Design the closed end of an air cylinder, which also admits the air. All sizes run from the barrel's end face, on its axis.

- Barrel: 30 mm outside; mouth 27.4 mm wide and 4 deep, with a lead-in ramp from 28.4 mm over its first 1.4 mm, then M27 x 1 to 9 deep. An O-ring 24 x 1.5 seals in the mouth.
- The inner face must lie 8.5 mm inside the barrel.
- A rubber stop on the piston, 15 to 22.5 mm across, strikes that face with 2.8 kN and gives about 1 mm.
- Past the stop's face stand an M6 nut (11.5 mm over corners) by 3.7 mm and the rod's M6 tail by 4.5 mm.
- G 1/8 port on the axis, to ISO 16030, gasket flat 15 mm.
- It may stand out 10 mm behind the barrel.
- 0.7 MPa. It must come off with a spanner. 1,200 a year.

Everything except the spanner grip is round, so the cover is turned from 6061 bar in two chuckings and then gets two flats, 24 mm across and 4 mm long.

The nut needs room inside. A pocket 14 mm wide and 6 mm deep leaves 2.3 mm behind it, more than the stop's 1 mm of give. The pocket is narrower than the stop's 15 mm bore, so the whole ring still lands on flat metal.

The remaining 8 mm is tapped G 1/8 right through into the pocket. No web then stands behind the rod's tail, and the cover is only 14 mm long, with 5.5 mm outside the barrel. The end face between the flats is wide enough for the 15 mm gasket.

On the spigot, a 1.5 mm land comes first, then the O-ring groove, then the thread, so the ring seals in the barrel's smooth mouth.

The model, in CadQuery:

```python
"""Rear cover. x = 0 is its inner face and +x points out of the barrel, whose end face lies at x = 8.5."""

import cadquery as cq

EDGE = 0.3  # broken edges and the mouths of holes
PORT_D = 9.728
REAR_PORT_L = 8  # tapped right through into the pocket, so that no web stands before the rod's tail
BARREL_D = 30
COVER_THREAD, COVER_PITCH, SPIGOT_L = 27, 1, 8.5  # M27 x 1 with four turns engaged
RING_ROOT_D = 25
RING_GROOVE_W = 2.2
RING_GLAND = 1.2
MOUTH_D = RING_ROOT_D + 2 * RING_GLAND
LAND_D, LAND_L = MOUTH_D - 0.2, 1.5  # lies under the lead-in ramp of the barrel's mouth: keeps the O-ring on the full seat
POCKET_D, POCKET_DEPTH = 14, 6  # leaves 2.3 behind the piston nut
REAR_COVER_L, REAR_COVER_CHAMFER = POCKET_DEPTH + REAR_PORT_L, 1
COVER_FLATS, COVER_FLATS_L = 24, 4  # for a 24 mm spanner


def spigot(shoulder, way):
    """A cover's land, O-ring groove and thread, from its shoulder to its inner face."""
    r, root, lead, groove_end = COVER_THREAD / 2, RING_ROOT_D / 2, 0.7 * COVER_PITCH, LAND_L + RING_GROOVE_W
    steps = [(0, LAND_D / 2), (LAND_L, LAND_D / 2), (LAND_L, root), (groove_end, root), (groove_end, r), (SPIGOT_L - lead, r), (SPIGOT_L, r - lead)]
    return [(shoulder + way * x, radius) for x, radius in steps]


r = BARREL_D / 2
outside = [*reversed(spigot(SPIGOT_L, -1)), (SPIGOT_L, r), (REAR_COVER_L - REAR_COVER_CHAMFER, r), (REAR_COVER_L, r - REAR_COVER_CHAMFER)]
port = [(REAR_COVER_L, PORT_D / 2 + EDGE), (REAR_COVER_L - EDGE, PORT_D / 2), (POCKET_DEPTH, PORT_D / 2)]
pocket = [(POCKET_DEPTH, POCKET_D / 2), (EDGE, POCKET_D / 2), (0, POCKET_D / 2 + EDGE)]
cover = cq.Workplane("XY").polyline(outside + port + pocket).close().revolve(360, (0, 0, 0), (1, 0, 0))

# spanner flats
flats = (
    cq.Workplane("YZ", origin=(REAR_COVER_L, 0, 0))
    .rarray(COVER_FLATS + BARREL_D, 1, 2, 1)
    .rect(BARREL_D, BARREL_D)
    .extrude(-COVER_FLATS_L)
)

result = cover.cut(flats)
```
